A lever slides a shaft to and fro by 115 mm while the shaft also turns half a revolution. Your piece sits on the shaft and takes the lever's push in both directions.

The lever ends in a roller, 20 mm in diameter, whose axis points at the shaft. The roller's end comes to 27.5 mm from the shaft's axis, and the lever's own metal begins at 40.5 mm. Along its arc the roller wanders up to 5 mm off centre.

The shaft offers a ground seat of 41.98 mm, a shoulder 16 mm from the roller's mid-plane on one side, and an M40 × 1.5 nut that clamps up from 16 mm on the other. A cam passes close by: stay within 76 mm diameter.

The push is 500 N, in an oil bath. Play along the shaft should stay below 0.5 mm. Quantity: 300 a year.

A plain ring groove lets the shaft turn freely while the roller pushes on either wall. It is 20.4 mm wide, so the roller has 0.4 mm of play and touches one wall at a time; with no play it would rub on both.

The outside is 75 mm, just inside the cam's limit, and the groove's floor is 54 mm, which leaves 0.5 mm below the roller's end. The roller then bears on about 9 mm of wall. Contact stress is 0.418 × √(500 × 210,000 / (9 × 10)) = 450 MPa. A soft wall would wear under that, repeated at every stroke, so I turn the ring from 16MnCr5, case-harden it and grind it.

The length is 32 mm, filling the space from shoulder to nut, which leaves walls of 5.8 mm. The bore is a plain 42 mm. The nut's clamping holds the ring, so it needs no key.

The part in OpenSCAD (millimetres):

```openscad
// Collar.

$fn = 180;

ROLLER_D = 20;
COLLAR_PLAY = 0.4;
COLLAR_D = 75;
GROOVE_D = 54;
BORE_D = 42;
COLLAR_H = 32;
CHAMFER = 0.5;

// (radius, z) along the upper half, from the bore to the groove, its sharp corners chamfered.
function contour() =
    let (top = COLLAR_H / 2, groove = (ROLLER_D + COLLAR_PLAY) / 2)
    [
        [BORE_D / 2, top - CHAMFER],
        [BORE_D / 2 + CHAMFER, top],
        [COLLAR_D / 2 - CHAMFER, top],
        [COLLAR_D / 2, top - CHAMFER],
        [COLLAR_D / 2, groove + CHAMFER],
        [COLLAR_D / 2 - CHAMFER, groove],
        [GROOVE_D / 2, groove]
    ];

module collar() {
    upper = contour();
    lower = [for (k = [len(upper) - 1 : -1 : 0]) [upper[k][0], -upper[k][1]]];
    rotate_extrude()
        polygon(concat(upper, lower));
}

collar();
```
